A robot arm's servo lies on its side in a small cage on top of a post, and two walls, one above and one below the arm's pivot axis, hold the cage's end plates 25.4 mm apart. Each end plate has 6-32 clearance holes 13.47 mm from the axis both vertically and fore and aft; the servo's case between the plates reaches 10 mm above and below the axis and runs out at front and rear. The lower wall stands on a post collar whose face lies 16.75 mm below the axis and has four 4-40 threads on a 15 mm square, and it passes 1.7 N m about the pivot axis into the post. That makes 200 walls a year.

Both walls can be one part if each has the collar's holes, so I design a single plate and use it twice. It is milled from 6061-T6 block, 25.4 mm between the end plates and 33.5 mm fore and aft.

The end plates' screws run parallel to the wall, 3.28 mm inside its outer face. A 4 mm plate is too thin there for a 6-32 thread. I leave the plate at 4 mm and raise four corner ears to 6.1 mm, each tapped over 4 mm, or five turns of thread. The ears stop 10.65 mm from the axis and so clear the servo by 0.65 mm.

Between the ears the plate is cut back to a 22.4 mm waist, where nothing needs it. The collar's screws are countersunk from the servo's side, so their heads lie flush and the cones centre the collar. At 1.7 N m two of them pull with 1.7 / (2 × 0.015) = 57 N each.

CAD program (FreeCAD, mm):

```python
"""Cage side. The outer face is z = 0; the four ears are tapped along x."""

import math
import FreeCAD as App
import Part
from FreeCAD import Vector

INCH = 25.4
UNC6 = (3.5, 0.794)  # 6-32 UNC
SMALL_HOLE, SINK_D, SINK_ANGLE = 3.0, 5.7, 82.0  # seat of a 4-40 flat head, ASME B18.6.3
PITCH = 0.75 * INCH
BIG_HOLE = 12.7
WIDE_XY = PITCH * math.cos(math.radians(45))  # 1.5 in hub pattern
COLLAR_XY = 7.5
CAGE_L, CAGE_HALF = INCH, 16.75
SIDE_T, SIDE_EAR_H, SIDE_EAR_L, SIDE_WAIST = 4.0, 6.1, 4.0, 22.4


def square(half):
    return [(-half, -half), (half, -half), (half, half), (-half, half)]


COLLAR_HOLES = square(COLLAR_XY)


def sink_depth(d):
    """How far under the face a countersink has narrowed to that diameter."""
    return (SINK_D - d) / 2 / math.tan(math.radians(SINK_ANGLE / 2))


def countersunk_hole(depth):
    """Below z = 0, for a 4-40 flat head, whose cone centres the screw."""
    points = [(0, 0), (0, -depth), (SMALL_HOLE / 2, -depth), (SMALL_HOLE / 2, -sink_depth(SMALL_HOLE)), (SINK_D / 2, 0), (0, 0)]
    profile = Part.Face(Part.makePolygon([Vector(x, 0, z) for x, z in points]))
    return profile.revolve(Vector(0, 0, 0), Vector(0, 0, 1), 360)


ear_y = CAGE_HALF - SIDE_EAR_H
quarter = [(SIDE_WAIST / 2, 5), (CAGE_L / 2, ear_y), (CAGE_L / 2, CAGE_HALF),
           (CAGE_L / 2 - SIDE_EAR_L, CAGE_HALF), (CAGE_L / 2 - SIDE_EAR_L, SIDE_WAIST / 2)]
half = quarter + [(-x, y) for x, y in reversed(quarter)]
outline = [Vector(x, y, 0) for x, y in half + [(-x, -y) for x, y in half]]
part = Part.Face(Part.makePolygon(outline + outline[:1])).extrude(Vector(0, 0, SIDE_T))

ears = []
for i, j in square(1):
    x, y = i * (CAGE_L - SIDE_EAR_L) / 2, j * (CAGE_HALF - SIDE_EAR_H / 2)
    ears.append(Part.makeBox(SIDE_EAR_L, SIDE_EAR_H, SIDE_EAR_H, Vector(x - SIDE_EAR_L / 2, y - SIDE_EAR_H / 2, 0)))
part = part.multiFuse(ears).removeSplitter()

part = part.cut(Part.makeCylinder(BIG_HOLE / 2, SIDE_T + 2, Vector(0, 0, -1)))
for x, y in COLLAR_HOLES:
    part = part.cut(countersunk_hole(SIDE_T).translated(Vector(x, y, SIDE_T)))
for t in (-1, 1):
    start = Vector(-CAGE_L / 2 - 1, t * WIDE_XY, CAGE_HALF - WIDE_XY)
    part = part.cut(Part.makeCylinder(UNC6[0] / 2, CAGE_L + 2, start, Vector(1, 0, 0)))

result = part.removeSplitter()
Part.show(result)
```
